- Swings through 112° in about 5 s to drive the carriage of a motorised vacuum gate valve.
- Datum: the shaft's axis and the valve's inner wall. The carriage, of magnetic steel, passes 9 mm above the wall and covers the magnet when the gate is open; a side wall stands 25.5 mm from the axis.
- Shaft: a 9.96 mm square, from a shoulder 0.7 mm above the wall up to 8.7 mm.
- Carriage roller: on a radius of 130 mm, with a stud M4 × 4 mm, on the carriage's side.
- Position magnet: Ø10 × 4 mm over its stainless capsule, which is laser-tacked into the lever, on a radius of 22 mm in line with the roller. Sensors outside the valve, 30 mm above the wall and on the same radius, 15° beyond each end of the swing, must detect it from at most 23 mm.
- Load: the motor's peak of 40 N m. With the gate shut, up to 400 N pushes along the lever.
- High vacuum, bake at 120 °C.
- 20 a year.

The magnet decides the material. A magnetic steel such as 17-4PH would short-circuit its field, so the lever is 304L, milled from plate. Nothing rolls on it, so it need not be hard.

- **Arm 4 mm thick, close under the carriage.** The magnet's face then lies 8.7 mm above the wall and 21.3 mm below the sensors. At the ends of the swing they stand 5.7 mm aside, so it is 22.1 mm away. On the wall's side of the hub it would be 25.3 mm below, out of reach. The open gate's carriage lies 0.3 mm over the magnet, and its 8 mm of magnetic steel short-circuits the field, so as drawn the open gate is not detected. The carriage's designer is therefore asked to make it of Ti-6Al-4V, at the same size, before the lever is made: it is non-magnetic, and hard enough for the roller. Sensing through it is to be tested.
- **Taper from 28 to 14 mm wide.** Peak torque puts 40 / 0.13 = 308 N on the roller. At the magnet's hole, the weakest section, bending gives 308 × 108 × 12.8 / 5,300 = 80 MPa.
- **Hub 8 mm thick.** The broached 10 mm square bears over twice the arm's thickness, which halves the pressure on its flats.
- **M4 set screw** at mid-hub, which keeps the lever on its shaft.

The lever is electropolished.

The part in build123d (millimetres):

```python
"""Main lever. The z axis is the shaft's, and the valve's inner wall lies at z = -13."""

import math
from collections import namedtuple
from build123d import *

def sin(angle):
    return math.sin(math.radians(angle))


def cos(angle):
    return math.cos(math.radians(angle))


Gate = namedtuple("Gate", "width face top bonnet pivot arm shut open")
MAIN_GATE = Gate(200, 40, 348, (250, 68), (253, 59), 130, -92, 20)  # shut, its lever stands past the dead point
GATE_ROOM = 13
LEVER_Z = -8.3
LEVER_T = 4
LEVER_HUB_D = 28
LEVER_SQUARE = 10
SENSOR_R = 22
SENSOR_MAGNET_D = 10
CENTRE = ((0, 0),)
CUT = Mode.SUBTRACT


def sketch_plane(axis, level):
    """The sketch's coordinates are (y, z) along "x", (x, z) along "y" and (x, y) along "z"; axis may be a plane."""
    if isinstance(axis, Plane):
        return axis.offset(level), axis.z_dir
    return {"x": (Plane.YZ.offset(level), (1, 0, 0)), "y": (Plane.XZ.offset(-level), (0, 1, 0)), "z": (Plane.XY.offset(level), (0, 0, 1))}[axis]


def boss(d, start, end, at=CENTRE, axis="z", mode=Mode.ADD, bore=0):
    plane, way = sketch_plane(axis, start)
    with BuildSketch(plane) as sketch:
        with Locations(*at):
            Circle(d / 2)
            if bore:
                Circle(bore / 2, mode=CUT)
    extrude(sketch.sketch, amount=end - start, dir=way, mode=mode)


def holes(d, start, end, at=CENTRE, axis="z"):
    boss(d, start, end, at, axis, CUT)


def pad(w, h, start, end, at=CENTRE, axis="z", mode=Mode.ADD, r=0):
    plane, way = sketch_plane(axis, start)
    with BuildSketch(plane) as sketch:
        with Locations(*at):
            if r >= min(w, h) / 2:
                SlotOverall(max(w, h), min(w, h), rotation=90 * (h > w))
            elif r:
                RectangleRounded(w, h, r)
            else:
                Rectangle(w, h)
    extrude(sketch.sketch, amount=end - start, dir=way, mode=mode)


def pocket(w, h, start, end, at=CENTRE, axis="z", r=0):
    pad(w, h, start, end, at, axis, CUT, r)


def tapered_bar(circles, start, end):
    """Round ends (y, radius), joined by their tangents."""
    with BuildSketch(Plane.XY.offset(start)) as sketch:
        for y, r in circles:
            with Locations((0, y)):
                Circle(r)
        for (y0, r0), (y1, r1) in zip(circles, circles[1:]):
            lean = math.degrees(math.asin((r0 - r1) / (y1 - y0)))
            flank = [(r * cos(lean), y + r * sin(lean)) for y, r in ((y0, r0), (y1, r1))]
            Polygon(*flank, *[(-x, y) for x, y in reversed(flank)], align=None)
    extrude(sketch.sketch, amount=end - start, dir=(0, 0, 1))


def gate_lever(gate, z, *hubs):
    """It hangs along -y from its pivot, with a roller at its tip."""
    tapered_bar([(-gate.arm, 7), *hubs], z, z + LEVER_T)
    if z < LEVER_Z:
        boss(12, z, LEVER_Z + LEVER_T, [(0, -gate.arm)])
    holes(4, z, 0, [(0, -gate.arm)])


with BuildPart() as piece:
    gate_lever(MAIN_GATE, LEVER_Z, (0, LEVER_HUB_D / 2))
    boss(LEVER_HUB_D, LEVER_Z - LEVER_T, LEVER_Z)
    pocket(LEVER_SQUARE, LEVER_SQUARE, -GATE_ROOM, 0, r=1)
    holes(4, 0, LEVER_HUB_D, [(0, LEVER_Z)], "x")
    holes(SENSOR_MAGNET_D, LEVER_Z, 0, [(0, -SENSOR_R)])

result = piece.part
```
